The boom of a lifting arm bolts to the end of a steel sleeve, 90 mm outside and 78 mm inside, and this piece makes that joint. From the joint face, a cylinder head with a 75.6 mm pilot enters the opening, and its 114 mm flange lies against the face. Four M8 screws come through the head on a 100 mm circle, 25 degrees either side of top and bottom, and reach 12 mm past the joint face. The boom bends the joint with up to 490 N m at the rated load. One is needed for each of 120 machines a year.

The 490 N m pulls on two screws at a time, 90.6 mm from the opposite pair: about 2.7 kN each if nothing else helps. M8 threads in mild steel carry that over 12 mm, one and a half diameters. The ring is therefore 12 mm thick, and the screws use all of it.

Hollow S235 bar wastes little metal in turning and welds to the sleeve. The outside matches the head at 114 mm. The 76 mm bore locates the pilot with 0.2 mm of room a side.

The threads come within 1 mm of the sleeve's outside diameter, so welding heat would distort them. The heat also pulls the bore and the joint face out of true. I weld the ring on first, 13 mm thick and with a 75 mm bore, and machine both to the drawn 12 mm and 76 mm, then drill and tap the four holes through it in a jig.

CAD program (FreeCAD, mm):

```python
"""Sleeve flange. z = 0 is the face welded to the sleeve; the joint face lies at z = 12, and y points up."""

import math
import FreeCAD as App
import Part
from FreeCAD import Vector

M8 = (8, 1.25)
FINE_EDGE = 0.5
SLEEVE_FLANGE_T = 12
HEAD_PILOT_D = 76
ROOT_D = 114
ROOT_PCD = 100
ROOT_ANGLE = 25
Z = Vector(0, 0, 1)
SIDES = (1, -1)


def polar(radius, angle, z=0):
    return Vector(radius * math.cos(math.radians(angle)), radius * math.sin(math.radians(angle)), z)


def tapped_through(at, along, thread, wall):
    """Cutter for a hole tapped right through the wall, with its thread at the major diameter."""
    d, pitch = thread
    return Part.makeCylinder(d / 2, wall + math.ceil(2 * pitch), at, along)


def ring(outside, inside, length, edge=0):
    piece = Part.makeCylinder(outside / 2, length).cut(Part.makeCylinder(inside / 2, length))
    if edge:
        piece = piece.makeChamfer(edge, [e for e in piece.Edges if isinstance(e.Curve, Part.Circle)])
    return piece


ROOT_SCREWS = [polar(ROOT_PCD / 2, 90 * a + b * ROOT_ANGLE) for a in SIDES for b in SIDES]
SLEEVE_HOLES = [tapped_through(p + Z * SLEEVE_FLANGE_T, -Z, M8, SLEEVE_FLANGE_T) for p in ROOT_SCREWS]

flange = ring(ROOT_D, HEAD_PILOT_D, SLEEVE_FLANGE_T, FINE_EDGE)
for hole in SLEEVE_HOLES:
    flange = flange.cut(hole)

result = flange
Part.show(result)
```
